- Closes a 100 g toy quadcopter from below; 100,000 a year. Dry use, 1 m drops.
- Datum: centre of the underside, z up, front toward -y; mm.
- Upper shell meets it at z 8: body 60 across with side hollows of radius 45 reaching in to x ±27.4; diagonal arms 12.8 wide; rounds 25.4 across at 88.4 out (rotor) and 12.3 at 76.4 (motor).
- Its bosses, 2.9 across, end at z 8: per arm at 32.5, and at 66.5, 3 each side. Screws 1.4 x 5, heads 2.7.
- Per rotor: gear 20.2 across, shaft down to z 1.4; outboard hook, barb top z 7.1, radius 11.5.
- Cell 36 x 25 x 8 from below, plugs 6.4 x 3.4 above it; their pigtail comes down from the flight board at x -6.6, y -17.3. Door 0.7 thick slides 1.5; tongues at y ±15.3; M1.6 screw and nut at x 17.6.
- Support bezel rim (x ±6, y -26.4, z 17.2), switch (y 25 to 28.6, z 11.15), arm lamps (44 out, z 8.1).

The shell must be light and take drops, so it is moulded in PP with 0.7 mm walls. It parts at z 8, and everything draws along z without slides.

The battery bay is formed from below, with a narrower pocket over it for the plugs. The M1.6 nut is pressed into a hexagon 0.1 undersize. It rests on a 0.7 floor, so tightening the door screw pulls it against plastic instead of out of its pocket.

Ribs on the inner walls run 1.2 above the seam with 0.1 play and locate the upper shell. At each inner arm screw a 1 mm collar takes the end of the boss. Screw heads sit in recesses from below.

Each rotor cup has a catch whose edge lies at z 7.15, just over the hook's barb. A window under the catch lets the mould reach that edge. Tall ribs rise from the belly to back the bezel and close the switch's cradle, so neither needs a piece of its own.

CAD program (CadQuery, mm):

```python
"""Lower shell."""

from math import cos, hypot, radians, sqrt, tan
import cadquery as cq

WALL = 0.7
SEAM = 8
RUN_ON = 2  # outer bodies run so far past the seam before they are trimmed
DRAFT = 1.5
RIB_DRAFT = 0.6
SHUT_OFF = 3  # lean of the edges at which a mould's halves shut on each other
RIB = 0.8
BALL_R, BALL_Z = 29.7, 18
BELLY_Z, BELLY_R = 0, 27.2
SCALLOP_R, SCALLOP_X, SCALLOP_LEAN = 45, 27.4, 4
ARM_W, ARM_BOTTOM, ARM_DRAFT = 12.8, 5.7, 4
ARM_BOTTOM_R, ARM_BLEND = 1.6, 3
RECESS_AT = 55
HORN_H = 1.2
ARM_ANGLES = (225, 315, 45, 135)  # front left, front right, rear right, rear left, as seen from in front
MODULE, PINION_TEETH, GEAR_TEETH = 0.3, 14, 66
CENTRES = MODULE * (PINION_TEETH + GEAR_TEETH) / 2
ROTOR_SPACING = 125
ROTOR_AT = ROTOR_SPACING / sqrt(2)
MOTOR_AT = ROTOR_AT - CENTRES
POD_R = 12.7
CUP_EDGE_R = 1.2
TURRET_R = 6.15
RING_ACROSS = 250
BACKING_X, BACKING_Y, BACKING_TOP, BACKING_LEAN = 6, -26.4, 17.2, 7
SCREW_HEAD = 2.7
CLEAR = 1.6
BOSS_D, HEAD_ROOM, SCREW_SEAT = 2.9, 0.3, 7.15
ROOT_SCREW_AT = 32.5
POD_SCREW_AT = 66.5
POD_SCREW_OFF = 3
COLLAR_H, SPIGOT_PLAY, LEAD_IN = 1, 0.1, 0.3
MOTOR_Z = SEAM
PRESS, KEEPER_GAP = 0.1, 0.15  # interference of the door's nut; room between a part and the rib that keeps it in
DECK_T = 0.9
DECK_Z = MOTOR_Z - DECK_T
HORN_ANGLES = (105, 255)
HOOK_R = 10.7
HOOK_W = 2.4
CATCH_R, CATCH_Z, CATCH_W, CATCH_ROOM = HOOK_R + 0.1, DECK_Z + 0.05, HOOK_W + 2.6, 1.25
CELL_L = 36
CELL_T = 8
BAY_L, BAY_W, BAY_R, BAY_TOP = 44, 26, 1.2, 9.7
DOOR_LAP = 0.7
DOOR_PLAY = 0.2
DOOR_SLIDE = 1.5
DOOR_REACH = 20.4
DOOR_TOP = BELLY_Z + WALL
CELL_Y, CELL_Z = (BAY_L - CELL_L) / 2 - 0.4, BAY_TOP - CELL_T
TONGUE_Y = 15.3
TONGUE_W = 4.4
TONGUE_X = (DOOR_PLAY - DOOR_LAP - BAY_W / 2, 15.5)
DOOR_SCREW_X = 17.6
DOOR_BOSS_D = 5.1
DOOR_BOSS_TOP = 4.8
DOOR_CLEAR = 1.9
NUT_AF = 3.2
NUT_Z = DOOR_BOSS_TOP + WALL
NUT_POCKET = 3.3
PAD_T = 1.5
PAD_FITTED = 1
POWER_X = 6.6
POWER_Y = -2.7
POWER_W = 6.4
POWER_T = 3.4
POWER_SOCKET_H = 6
POWER_Z = BAY_TOP + PAD_FITTED + POWER_T / 2
STOW_W, STOW_END, STOW_TOP = 2 * POWER_X + POWER_W + 0.6, 11.4, POWER_Z + POWER_T / 2 + 0.1
SWITCH_Y = 28.6
SWITCH_Z = 13
SWITCH_W = 3.7
SWITCH_H = 3.5
LEVER_L = 1.5
LEVER_W = 1.5
LEVER_TRAVEL = 2
NOTCH_W, NOTCH_TOP = LEVER_L + LEVER_TRAVEL + 0.5, SWITCH_Z + LEVER_W / 2 + 0.25
PIGTAIL_Y = -17.3
LAMP_AT = 41
LAMP_Z = 9.6
LAMP_D = 3
LAMP_L = 5.2
ARM_SCREWS = ((ROOT_SCREW_AT, 0), (POD_SCREW_AT, POD_SCREW_OFF), (POD_SCREW_AT, -POD_SCREW_OFF))


def slope(angle):
    return tan(radians(angle))


def turned(part, angle):
    """The part, turned about the z axis."""
    return part.rotate((0, 0, 0), (0, 0, 1), angle)


def together(parts):
    """All the solids of these parts on one stack."""
    return cq.Workplane().newObject([solid for part in parts for solid in part.solids().vals()])


def peg(x, y, d, start, end, draft=RIB_DRAFT):
    """A drafted round, d across at height start and narrower toward height end."""
    height = abs(end - start)
    return cq.Workplane(obj=cq.Solid.makeCone(d / 2, d / 2 - height * slope(draft), height, cq.Vector(x, y, start), cq.Vector(0, 0, end - start)))


def rib(x, y, length, width, start, end, corner=0, draft=RIB_DRAFT):
    """A drafted block, length by width at height start and narrower toward height end."""
    height = abs(end - start)
    block = cq.Workplane(cq.Plane((x, y, start), (1, 0, 0), (0, 0, end - start))).rect(length, width).extrude(height, taper=draft)
    if corner:
        radius = min(corner, min(length, width) / 2 - height * slope(draft) - 0.05)
        block = block.edges().filter(lambda edge: abs(edge.tangentAt(0.5).z) > 0.5).fillet(radius)
    return block


def stub(x, y, length, width, tip, root, draft=RIB_DRAFT):
    """A drafted block, length by width at its free end and wider toward its root."""
    more = 2 * abs(root - tip) * slope(draft)
    return rib(x, y, length + more, width + more, root, tip, draft=draft)


def web(corners, width=RIB):
    """An upright rib with these corners of x and z, width thick at its top."""
    heights = [z for _, z in corners]
    plate = cq.Workplane("XZ").polyline(corners).close().extrude(width, both=True)
    return plate.intersect(stub(0, 0, RING_ACROSS, width, max(heights), min(heights)))


def funnel(x, y, d, z):
    """The lead-in of a bore whose mouth lies at height z."""
    return peg(x, y, d + 2 * LEAD_IN, z, z - LEAD_IN - 0.1, 45)


def at_arm_root(edge):
    """Whether the edge is one along which an arm meets the belly."""
    x, y, z = edge.Center().toTuple()
    return (abs(abs(x) - abs(y)) < 0.75 * ARM_W and hypot(x, y) < BALL_R + RUN_ON
            and ARM_BOTTOM - 0.1 < z < SEAM + RUN_ON - 0.1)


def scallops(inset):
    """The two hollows in the ball's sides, below the seam."""
    foot, top = SCALLOP_R + inset - 2 * RUN_ON * slope(SCALLOP_LEAN), SEAM + 2 * RUN_ON
    hollow = peg(-SCALLOP_X - SCALLOP_R, 0, 2 * foot, top, top - BALL_R * 1.2, -SCALLOP_LEAN)
    return together([hollow, turned(hollow, 180)])


def ball_radius(z, inset=0):
    """Of the ball's drafted skirt."""
    return (BALL_R - inset) / cos(radians(DRAFT)) + (BALL_Z - z) * slope(DRAFT)


def belly(inset=0):
    top, floor, rim = SEAM + RUN_ON, BELLY_Z + inset, ball_radius(SEAM, inset)
    half = (
        cq.Workplane("XZ")
        .moveTo(rim + RUN_ON * slope(2 * DRAFT), top)
        .lineTo(rim, SEAM)
        .tangentArcPoint((BELLY_R + 0.6 - inset, floor), relative=False)
        .lineTo(0, floor)
        .lineTo(0, top)
        .close()
    )
    outline = half.val().fillet2D(1.5 - inset, half.vertices("<Z").vertices(">X").vals())
    body = cq.Workplane("XZ").add(outline).toPending().revolve(360, (0, 0, 0), (0, 1, 0))
    return body.cut(scallops(inset))


def arm(inset=0):
    """The lower half of the arm that runs along +x."""
    foot, crown = SEAM + RUN_ON, ARM_BOTTOM + inset
    half = lambda z: ARM_W / 2 - inset + (z - SEAM) * slope(ARM_DRAFT)
    return (
        cq.Workplane("YZ", origin=(BALL_R - 7, 0, 0))
        .polyline([(-half(crown), crown), (half(crown), crown), (half(foot), foot), (-half(foot), foot)])
        .close()
        .extrude(ROTOR_AT - POD_R + 4 - (BALL_R - 7))
        .edges("|X").edges("<Z")
        .fillet(ARM_BOTTOM_R - inset)
    )


def can(at, radius, inset=0):
    """A drafted round with a broken edge, from the seam down: pod cup and pinion lobe."""
    body = peg(at, 0, 2 * (radius - inset + RUN_ON * slope(DRAFT)), SEAM + RUN_ON, inset, DRAFT)
    return body.edges("<Z").fillet(CUP_EDGE_R - inset)


def cups(inset=0):
    return [can(ROTOR_AT, POD_R, inset), can(MOTOR_AT, TURRET_R, inset)]


def on_arms(*shapes):
    return [turned(shape, angle) for angle in ARM_ANGLES for shape in shapes]


def lower_bodies(inset):
    return [belly(inset), *on_arms(arm(inset), *cups(inset))]


def bay(grow=0):
    """The battery bay, and over it the pocket in which the mated plugs and the pigtail are stowed."""
    return [rib(0, 0, BAY_W + 0.2 + 2 * grow, BAY_L + 0.2 + 2 * grow, DOOR_TOP, BAY_TOP + grow, corner=BAY_R + grow),
            rib(0, (STOW_END - BAY_L / 2 + 0.3) / 2, STOW_W + 2 * grow, STOW_END + BAY_L / 2 - 0.3 + 2 * grow, BAY_TOP - 1, STOW_TOP + grow, corner=BAY_R + grow)]


def door_plate(grow, slide, start, end):
    """Six-sided: it covers the bay and reaches out over the screw. Lengthened by the slide it is the rebate."""
    side, half, far = BAY_W / 2 + DOOR_LAP - DOOR_PLAY + grow, BAY_L / 2 + DOOR_LAP - DOOR_PLAY + grow, DOOR_REACH + grow + slide
    cut = DOOR_REACH - BAY_W / 2 + 0.5 + 0.6 * grow
    return (
        cq.Workplane("XY", origin=(0, 0, start))
        .polyline([(-side, -half), (far - cut, -half), (far, cut - half), (far, half - cut), (far - cut, half), (-side, half)])
        .close()
        .extrude(end - start)
        .edges("|Z")
        .fillet(BAY_R + DOOR_LAP - DOOR_PLAY + grow)
    )


def door_seat(grow=0, start=BELLY_Z - 1):
    """The rebate for the door, and the pocket for its screw boss."""
    width = DOOR_BOSS_D + 2 * (DOOR_PLAY + grow) + 0.1
    return [door_plate(DOOR_PLAY + grow, DOOR_SLIDE, start, DOOR_TOP + grow),
            rib(DOOR_SCREW_X + DOOR_SLIDE - 3, 0, width + 6, width, max(start, BELLY_Z + WALL / 2), DOOR_BOSS_TOP + grow, corner=width / 2)]


def tongue_slots():
    """The door's tongues rise through these and slide over their edge. Open from above, so that the mould's core forms them."""
    hinge, latch = TONGUE_X
    return [stub(hinge - 0.6, y * TONGUE_Y, 3, TONGUE_W + 0.5, DOOR_TOP, BAY_TOP + 2, draft=SHUT_OFF) for y in (1, -1)] + \
           [rib(latch + DOOR_SLIDE - 0.3, y * TONGUE_Y, DOOR_SLIDE + 1.3, TONGUE_W + 0.5, DOOR_TOP + 2, DOOR_TOP) for y in (1, -1)]


def pigtail_hole():
    """Lets the pigtail's socket through the pocket's roof."""
    return rib(-POWER_X + 0.4, PIGTAIL_Y + 1, POWER_W + 0.6, 2 * POWER_T + 0.6, STOW_TOP + 2, STOW_TOP - 0.5, corner=0.6)


def catch_window():
    """Under the catch in a pod cup; the mould's cavity rises through it. Its back stays within the cup's wall."""
    middle, foot = ROTOR_AT + CATCH_R + 0.2, BELLY_Z - 1
    window = stub(middle + 0.5, 0, CATCH_ROOM + 1, HOOK_W + 0.6, CATCH_Z, foot, draft=SHUT_OFF)
    return window.intersect(stub(middle - 0.5, 0, CATCH_ROOM + 1, 2 * HOOK_W, CATCH_Z, foot))


def horn(inner, wall, floor, width=RIB):
    """A rib on a wall of the lower shell that runs on above the seam, with a lead-in, and locates the upper shell's wall."""
    top, face = SEAM + HORN_H, wall - SPIGOT_PLAY
    return web([(inner - 0.1, floor), (wall + 0.2, floor), (wall + 0.3, SEAM), (face, SEAM), (face - 0.05, top - 2 * LEAD_IN), (face - 0.05 - LEAD_IN, top), (inner, top)], width)


def cup_fittings():
    """Inside the floor and the cup of the arm that runs along +x."""
    floor, pad, under_lamp = ARM_BOTTOM + WALL / 2, SCREW_HEAD + HEAD_ROOM + 2 * RIB, LAMP_AT + LAMP_L - 2
    collar = (
        peg(ROOT_SCREW_AT, 0, pad + 0.2, floor, SEAM + COLLAR_H)
        .cut(peg(ROOT_SCREW_AT, 0, BOSS_D + 2 * SPIGOT_PLAY, SEAM + COLLAR_H, SEAM))
        .cut(funnel(ROOT_SCREW_AT, 0, BOSS_D + SPIGOT_PLAY, SEAM + COLLAR_H))
    )
    pads = [rib(POD_SCREW_AT, side * (POD_SCREW_OFF + 1), pad, pad + 2, ARM_BOTTOM, SEAM, corner=pad / 2).intersect(arm(WALL / 2)) for side in (1, -1)]
    lamp_keeper = stub(under_lamp, 0, RIB, LAMP_D, LAMP_Z - LAMP_D / 2 - KEEPER_GAP, floor)  # keeps the lamp in its cradle
    arm_horn = horn(ARM_W / 2 - WALL - 1.2, ARM_W / 2 - WALL, floor + 0.15)
    cup_horn = horn(CATCH_R, POD_R - WALL, WALL - 0.1)
    horns = [turned(arm_horn, turn).translate((RECESS_AT - 3, 0, 0)) for turn in (90, 270)] + \
            [turned(cup_horn, turn).translate((ROTOR_AT, 0, 0)) for turn in HORN_ANGLES]
    # The catch for the motor holder's hook
    catch = horn(CATCH_R, sqrt((POD_R - WALL) ** 2 - (CATCH_W / 2 + 0.1) ** 2), WALL - 0.1, CATCH_W).translate((ROTOR_AT, 0, 0))
    return [collar, *pads, lamp_keeper, *horns, catch]


def belly_fittings():
    """Ribs behind the bezel's lower rim, and a rib and tongue that shut the switch in."""
    floor, top = BELLY_Z + WALL / 2, SEAM + HORN_H
    skirt = sqrt(ball_radius(SEAM, WALL) ** 2 - (BACKING_X + RIB / 2) ** 2) - SPIGOT_PLAY
    backing = [(-BALL_R, floor), (-BAY_L / 2 - WALL / 2, floor), (-BAY_L / 2 - WALL / 2, STOW_TOP + WALL), (BACKING_Y + 1, BACKING_TOP), (BACKING_Y, BACKING_TOP),
               (BACKING_Y - (BACKING_TOP - top) * slope(BACKING_LEAN), top), (LEAD_IN + 0.05 - skirt, top), (0.05 - skirt, top - 2 * LEAD_IN), (-skirt, SEAM), (-BALL_R, SEAM)]
    under = SWITCH_Z - SWITCH_W / 2 - KEEPER_GAP
    keeper = [(BAY_L / 2 + WALL / 2, floor), (BALL_R, floor), (BALL_R - 0.2, under), (SWITCH_Y - SWITCH_H, under), (BAY_L / 2 + WALL / 2, BAY_TOP)]
    tongue = [(NOTCH_W / 2 - KEEPER_GAP + (NOTCH_TOP - z) * slope(SHUT_OFF), z) for z in (SEAM - 0.1, 2 * SWITCH_Z - NOTCH_TOP)]
    room = belly(WALL / 2).union(cq.Workplane("XY", origin=(0, 0, SEAM)).circle(BALL_R).extrude(BACKING_TOP))
    behind_bezel = turned(web(backing), 90)
    return (
        turned(web(keeper), 90)
        .union(behind_bezel.translate((BACKING_X, 0, 0)))
        .union(behind_bezel.translate((-BACKING_X, 0, 0)))
        .intersect(room)
        .union(web([*tongue, *((-x, z) for x, z in tongue[::-1])], WALL).translate((0, ball_radius(SEAM) - WALL / 2 - 0.1, 0)))
    )


def make_lower_shell():
    """Belly with the battery bay, arm floors, pod cups and pinion lobes."""
    shell = belly().union(together(on_arms(arm())))
    shell = shell.edges().filter(at_arm_root).fillet(ARM_BLEND)
    shell = shell.union(together(on_arms(*cups())))
    shell = shell.cut(together(lower_bodies(WALL)))
    shell = shell.cut(cq.Workplane("XY", origin=(0, 0, SEAM)).rect(RING_ACROSS, RING_ACROSS).extrude(2 * RUN_ON))
    shell = shell.union(together([*on_arms(*cup_fittings()), belly_fittings()]))
    # Battery bay and the door's seat
    shell = shell.union(together([*bay(WALL), *door_seat(WALL, BELLY_Z + WALL / 2), peg(DOOR_SCREW_X, 0, NUT_AF + 2.2, NUT_Z - 0.1, NUT_Z + NUT_POCKET)]))
    shell = shell.cut(together([*bay(), *door_seat(), pigtail_hole()]))
    shell = shell.union(together([rib(x * (BAY_W + STOW_W + 1.2) / 4, CELL_Y - CELL_L / 2 - 0.3 - RIB / 2, (BAY_W - STOW_W) / 2, RIB + 0.15, BAY_TOP + WALL / 2, CELL_Z + 0.5) for x in (1, -1)]))  # the cell's front stops
    shell = shell.cut(together(tongue_slots()))
    shell = shell.union(stub(POWER_X - POWER_W / 2 - 0.3 - RIB / 2, POWER_Y - 3, RIB, 2 * POWER_SOCKET_H, BAY_TOP + PAD_T, STOW_TOP + WALL / 2))  # keeps the plugs in their lane
    # The nut is pressed down onto its floor, and its pocket is deeper than the screw can push it
    shell = shell.cut(cq.Workplane("XY", origin=(DOOR_SCREW_X, 0, NUT_Z)).polygon(6, (NUT_AF - PRESS) / cos(radians(30))).extrude(NUT_POCKET))
    shell = shell.cut(cq.Workplane("XY", origin=(DOOR_SCREW_X + DOOR_SLIDE / 2, 0, DOOR_BOSS_TOP)).slot2D(DOOR_SLIDE + DOOR_CLEAR, DOOR_CLEAR).extrude(WALL))
    shell = shell.cut(together([funnel(DOOR_SCREW_X, 0, NUT_AF + 0.1, NUT_Z + NUT_POCKET), *on_arms(catch_window())]))
    shell = shell.cut(together(on_arms(*(peg(x, y, SCREW_HEAD + HEAD_ROOM + 0.05, ARM_BOTTOM - 2, SCREW_SEAT) for x, y in ARM_SCREWS))))
    shell = shell.cut(together(on_arms(*(peg(x, y, CLEAR + 0.05, ARM_BOTTOM, SEAM + 0.5) for x, y in ARM_SCREWS))))
    return shell


result = make_lower_shell()
```
